Four standard hobby servos in the forearm of a teaching hand pull its digits shut through lines. This frame holds them. Datum: bench z = 0, forearm axis x = y = 0.

- Below: a column top at z = 99 with a socket 34.4 x 14.4 mm down to z = 80; 2.9 x 13 mm screws enter from both sides at z = 86 and 94.
- Above: the wrist rests at z = 208, its opening 40.4 mm wide, with 45° keys 2 mm high. Screws from both sides at z = 212.5 and 220.
- Servo: 40.4 x 20 mm, 26.7 mm below the ears; ears 54.5 mm long, holes 49.5 x 10 mm, shaft 10.1 mm from one end, lead at that end. Horns sweep 20 mm; lines leave 16.6 mm above the ears' underside.
- Lines go on to holes at z = 251, y = 2.4, and to the thumb at (-37, 15.5, 252).
- Stalled, a line pulls 105 N and loads its guide with up to 80 N sideways.
- Width 55 mm at most. Mechanism visible. Storage to 50 °C. 20 a year.

Two rows of ears laid end to end would take the whole 109 mm. I set the servos like a chequerboard, two from each side, so both rows screw to one rib, 8.6 mm high, and the horns on one face keep clear of each other. A 14 mm web between two rails, 24 mm deep, carries them in a frame 49 mm wide. Notches let the leads' boots through.

Each servo has a post with two trumpet-mouthed eyes, 24.5 and 29 mm from the middle, so its closing and opening lines don't rub. No rail backs the upper posts. At 6.4 mm wide throughout, 80 N would bend their roots with about 22 MPa. They widen to 12 mm there, which leaves about 8 MPa of plain bending at the worst section.

PETG is printed lying on one rail, so the layers run along the forearm and out along the posts. The eyes are then drilled clear. Tongues at both ends plug into column and wrist, and grooves in the upper one take the wrist's keys.

The part in build123d (millimetres):

```python
"""Servo bed."""

import math
from collections import namedtuple
from build123d import *

UP = (Align.CENTER, Align.CENTER, Align.MIN)
DOWN = (Align.CENTER, Align.CENTER, Align.MAX)
LEAD_IN = 0.5
Screw = namedtuple("Screw", "d head high pilot clear bore")
ST29 = Screw(2.9, 5.5, 2.4, 2.3, 3.3, 6.2)
M3 = Screw(3, 5.6, 2.4, 2.5, 3.2, 6.2)  # pan-head machine screws, ISO 7045
FRAME_SCREW_L = 13
PAST_TIP = 1.5  # a pilot hole is so much deeper than its screw
Servo = namedtuple("Servo", "long wide ears ear_t pitch across hole up down nose collar collar_h gear spline spline_h teeth screw screw_l boot wire")
STANDARD = Servo(40.4, 20, 54.5, 2.5, 49.5, 10, 4.4, 10, 26.7, 10.1, 13, 1.6, 10, 5.9, 3.8, 25, M3, 6, (2.5, 6, 4), 1.4)
SERVO_PLAY = 0.5
COLUMN_TOP = 99
FOOT_SCREW_Z, FOOT_SCREW_X = (86, 94), 20.9
BED_W, BED_T, RAIL_D, RAIL_R, BED_TOP = 49, 14, 24, 2.5, 208
SERVO_X, RIB_Z = 10.4, 152.5  # the columns of servos, and the rib between their rows
SHAFT_OFF = STANDARD.pitch / 2 + STANDARD.long / 2 - STANDARD.nose  # from that rib to a shaft
WINDOW_W = 2 * SERVO_X + STANDARD.wide + SERVO_PLAY
FOOT_TONGUE_W, FOOT_TONGUE_Z = 34, 81
TONGUE_W, TONGUE_TOP = 40, 224
KEY_W, KEY_H = 9, 2  # the wrist's keys run in the tongue's edges
EAR_SCREWS = [(-SERVO_X + STANDARD.across / 2, RIB_Z + STANDARD.pitch), (-SERVO_X + STANDARD.across / 2, RIB_Z),
              (SERVO_X + STANDARD.across / 2, RIB_Z), (SERVO_X - STANDARD.across / 2, RIB_Z - STANDARD.pitch)]
NOTCH_W, NOTCH_X, NOTCH_DEEP = 8, 11, 5.2  # lets a servo's boot and its folded lead through the web
GUIDES = {1: (-1.5, 219, 212.5), -1: (18.5, 201, 198.5)}  # a post for each row: x, z of its eyes, z where its foot begins
GUIDE_W, GUIDE_FOOT = 6.4, 9.5
GUIDE_ROOT, GUIDE_FILLET = 12, 2  # its line pulls an upper post sideways, and no rail backs it: so it widens to a filleted foot
EYE_HIGH = {1: 24.5, -1: 29}  # a post's eyes for the closing (1) and the opening line (-1), from the bed's middle
EYE_D, EYE_R, EYE_FLARE, EYE_L = 1.8, 3, 55, 5  # an eye's throat, the radius and angle of its flared mouths, and its length
SIDES = [Rot(0, 0, 0), Rot(0, 0, 180)]  # the far side of the forearm is like the near one
WRIST_SCREW_Z, WRIST_SCREW_X = (212.5, 220), 22.6


def point(place, *at):
    return (place * Pos(*at)).position


def polar(r, angle):
    return Vector(r * math.cos(math.radians(angle)), r * math.sin(math.radians(angle)))


def facing(at, way):
    """A place whose z points that way."""
    return Plane(at, z_dir=way).location


def post_eye(side, row, pull):
    """Where a closing (1) or an opening line (-1) goes into the eye of its post, and where it comes out toward the wrist."""
    x, z, foot = GUIDES[row]
    return [point(SIDES[side], x, -EYE_HIGH[pull], z + way * EYE_L / 2) for way in (-1, 1)]


FOOT_SCREW_PLACES = [facing((way * FOOT_SCREW_X, 0, z), (way, 0, 0)) for way in (-1, 1) for z in FOOT_SCREW_Z]
WRIST_SCREW_PLACES = [facing((way * WRIST_SCREW_X, 0, z), (way, 0, 0)) for way in (-1, 1) for z in WRIST_SCREW_Z]
EAR_SCREW_PLACES = [side * facing((x, -BED_T / 2 - STANDARD.ear_t, z), (0, -1, 0)) for side in SIDES for x, z in EAR_SCREWS]


def cut_eye(a, b, d=EYE_D):
    """A line's hole from a to b. Both mouths flare like a trumpet's, so that the line runs on a radius."""
    throat, long, flare = d / 2, (b - a).length, polar(EYE_R, EYE_FLARE)
    mouth = throat + EYE_R - flare.X
    with BuildSketch(Plane(facing(a, b - a) * Plane.XZ.location)) as outline:
        with BuildLine():
            Polyline((mouth, 0), (mouth, -LEAD_IN), (0, -LEAD_IN), (0, long + LEAD_IN), (mouth, long + LEAD_IN), (mouth, long))
            RadiusArc((mouth, long), (throat, long - flare.Y), -EYE_R)
            Line((throat, long - flare.Y), (throat, flare.Y))
            RadiusArc((throat, flare.Y), (mouth, 0), -EYE_R)
        make_face()
    revolve(outline.sketch, Axis(a, b - a), mode=Mode.SUBTRACT)


def cut_pilots(places, screw, long):
    with Locations(*places):
        Cylinder(screw.pilot / 2, long + PAST_TIP, align=DOWN, mode=Mode.SUBTRACT)


def key_outline(way, play):
    """The key between wrist frame and bed, in plan; its flanks slope, to print without support."""
    x, half = TONGUE_W / 2 + play, KEY_W / 2 - play
    corners = [(x + 1, -half - 1), (x - KEY_H, KEY_H - half), (x - KEY_H, half - KEY_H), (x + 1, half + 1)]
    return [(way * u, way * v) for u, v in corners[::-1]]


with BuildPart() as bed:
    with BuildSketch(Plane.XY.offset(COLUMN_TOP)):  # two rails and the web between them
        RectangleRounded(BED_W, RAIL_D, RAIL_R)
        with GridLocations(0, BED_T + RAIL_D, 1, 2):
            Rectangle(WINDOW_W, RAIL_D, mode=Mode.SUBTRACT)
    extrude(amount=BED_TOP - COLUMN_TOP)
    with Locations((0, 0, FOOT_TONGUE_Z)):
        Box(FOOT_TONGUE_W, BED_T, COLUMN_TOP - FOOT_TONGUE_Z, align=UP)
    with Locations((0, 0, BED_TOP)):
        Box(TONGUE_W, BED_T, TONGUE_TOP - BED_TOP, align=UP)
    chamfer(bed.edges().group_by(Axis.Z)[0] + bed.edges().group_by(Axis.Z)[-1], 2 * LEAD_IN)
    with BuildSketch(Plane.XY.offset(BED_TOP)):
        for way in (1, -1):
            Polygon(*key_outline(way, 0), align=None)
    extrude(amount=TONGUE_TOP - BED_TOP, mode=Mode.SUBTRACT)
    with BuildSketch(Plane.XZ):  # a window for each row of standard servos, with notches for their leads
        for row in (1, -1):
            with Locations((0, RIB_Z + row * STANDARD.pitch / 2)):
                Rectangle(WINDOW_W, STANDARD.long + SERVO_PLAY)
            with Locations(*[(x, RIB_Z + row * (SHAFT_OFF + STANDARD.nose)) for x in (-NOTCH_X, NOTCH_X)]):
                SlotOverall(2 * NOTCH_DEEP, NOTCH_W, rotation=90)
    extrude(amount=RAIL_D, both=True, mode=Mode.SUBTRACT)
    cut_pilots(EAR_SCREW_PLACES + FOOT_SCREW_PLACES + WRIST_SCREW_PLACES, ST29, FRAME_SCREW_L)
    for side, way in enumerate((1, -1)):
        for row, (x, z, foot) in GUIDES.items():
            half = EYE_L / 2
            neck, head = EYE_HIGH[1] - half, EYE_HIGH[-1] + half
            with BuildSketch(Plane.YZ.offset(way * x)):  # a guide post
                with BuildLine():
                    Polyline([(-way * u, v) for u, v in ((head, z + half), (neck, z + half), (BED_T / 2, foot + GUIDE_FOOT), (BED_T / 2, foot),
                                                         (neck, z - half), (head, z - half))])
                    ThreePointArc((-way * head, z - half), (-way * (head + half / 2), z), (-way * head, z + half))
                make_face()
            extrude(amount=GUIDE_W / 2, both=True)
            if row > 0:  # an upper post's wide foot
                for out, level, wide, high in ((BED_T / 2, foot + GUIDE_FOOT / 2, GUIDE_ROOT, GUIDE_FOOT), (neck, z, GUIDE_W, EYE_L)):
                    with BuildSketch(Plane.XZ.offset(way * out)), Locations((way * x, level)):
                        Rectangle(wide, high)
                loft(ruled=True)
                root = (way * x, -way * BED_T / 2, foot + GUIDE_FOOT / 2)
                fillet(bed.edges().filter_by(Axis.Z).sort_by_distance(root)[:2], GUIDE_FILLET)
            for pull in EYE_HIGH:
                cut_eye(*post_eye(side, row, pull))

result = bed.part
```
